Six leads of 12, 10, 9, 8, 5 and 5 mm come up the middle of a robot's first axis through a tube of 44 mm bore. They must be gripped on the turntable, so that they twist in the tube below and don't slide as the axis turns ±165°. A steel clamp ring with a 50 mm opening presses this part down with three M4 screws on an 82 mm circle, one of them pointing directly away from the motor. Under the rubber the turntable has a 66 mm opening for the tube's seal, and the tube, which stands still, ends 1 mm below the turntable's face. The motor's flange begins 35 mm from the axis. The leads arrive with their plugs already fitted, and these are wider than the leads. Grease and the mist of water-borne and other non-flammable paint are about; 200 are needed yearly.

Gripping without cutting into the leads calls for rubber, and FKM stands grease and such paint. A flat piece from 4 mm sheet does it: the ring squeezes it to 3.4 mm, which pushes the rubber inward onto the leads.

Each lead has a hole of its own diameter. All six lie within the tube's 44 mm bore, so the leads run straight down, and at least 4 mm of rubber stays between neighbouring holes.

The plugs can't pass these holes. A slit therefore runs in from the edge to the 12 mm hole and on from hole to hole, and every lead is laid in sideways. The slits are 0.6 mm wide, to close under the clamp.

The outline is a 94 mm disc, which leaves rubber round the three screws. It is cut flat 33 mm from the centre, 2 mm clear of the motor.

The clamp ring alone falls short: only the rubber outside the 66 mm opening is squeezed, and next to none at the flat, where the slit comes in. Over the opening the ring presses the rubber 0.6 mm down, to 0.4 mm from the tube's end, where the leads' pull can make it rub as the axis turns. The clamp ring's designer is therefore asked for a second 3 mm steel ring of the same shape, to lie under the rubber, and for M4 x 16 screws through both. Between the two, the rubber is squeezed from its edge in to their 50 mm openings, which is 8 mm even at the middle of the flat, and its underside lies 4 mm above the tube's end. Rings and squeezed rubber are 9.4 mm thick, so the screws reach 6.6 mm into the turntable. This part's own shape suits both rings as it is.

The model, in CadQuery:

```python
"""Harness grommet."""

import math
import cadquery as cq

CLEARANCE = {3: 3.4, 4: 4.5, 5: 5.5, 6: 6.6, 8: 9, 10: 11, 12: 13.5, 16: 17.5}

HARNESS = [(8, (13, -11)), (5, (13, 11)), (9, (0, 15)), (5, (-12, 12)), (12, (-10, -7)), (10, (4, -1))]
GROMMET_T = 4
GROMMET_D = 94
GROMMET_FLAT = -33
SLIT, SLITS = 0.6, [(4, 5), (5, 0), (5, 1), (1, 2), (2, 3)]  # the leads go in sideways with their plugs on, from hole to hole


def grommet_outline():
    """Flattened beside the J1 motor."""
    y = math.sqrt((GROMMET_D / 2) ** 2 - GROMMET_FLAT**2)
    return (
        cq.Workplane("XY")
        .moveTo(GROMMET_FLAT, -y)
        .threePointArc((GROMMET_D / 2, 0), (GROMMET_FLAT, y))
        .close()
    )


def slit(a, b):
    angle = math.degrees(math.atan2(b[1] - a[1], b[0] - a[0]))
    return (
        cq.Workplane("XY")
        .center((a[0] + b[0]) / 2, (a[1] + b[1]) / 2)
        .slot2D(math.dist(a, b) + SLIT, SLIT, angle)
        .extrude(GROMMET_T)
    )


leads = [at for _, at in HARNESS]

result = (
    grommet_outline()
    .extrude(GROMMET_T)
    .cut(cq.Workplane("XY").polarArray(82 / 2, 0, 360, 3).circle(CLEARANCE[4] / 2).extrude(GROMMET_T))
)

for d, at in HARNESS:
    result = result.cut(cq.Workplane("XY").center(*at).circle(d / 2).extrude(GROMMET_T))

for a, b in SLITS:
    result = result.cut(slit(leads[a], leads[b]))
result = result.cut(slit(leads[4], (GROMMET_FLAT - 1, leads[4][1])))
```
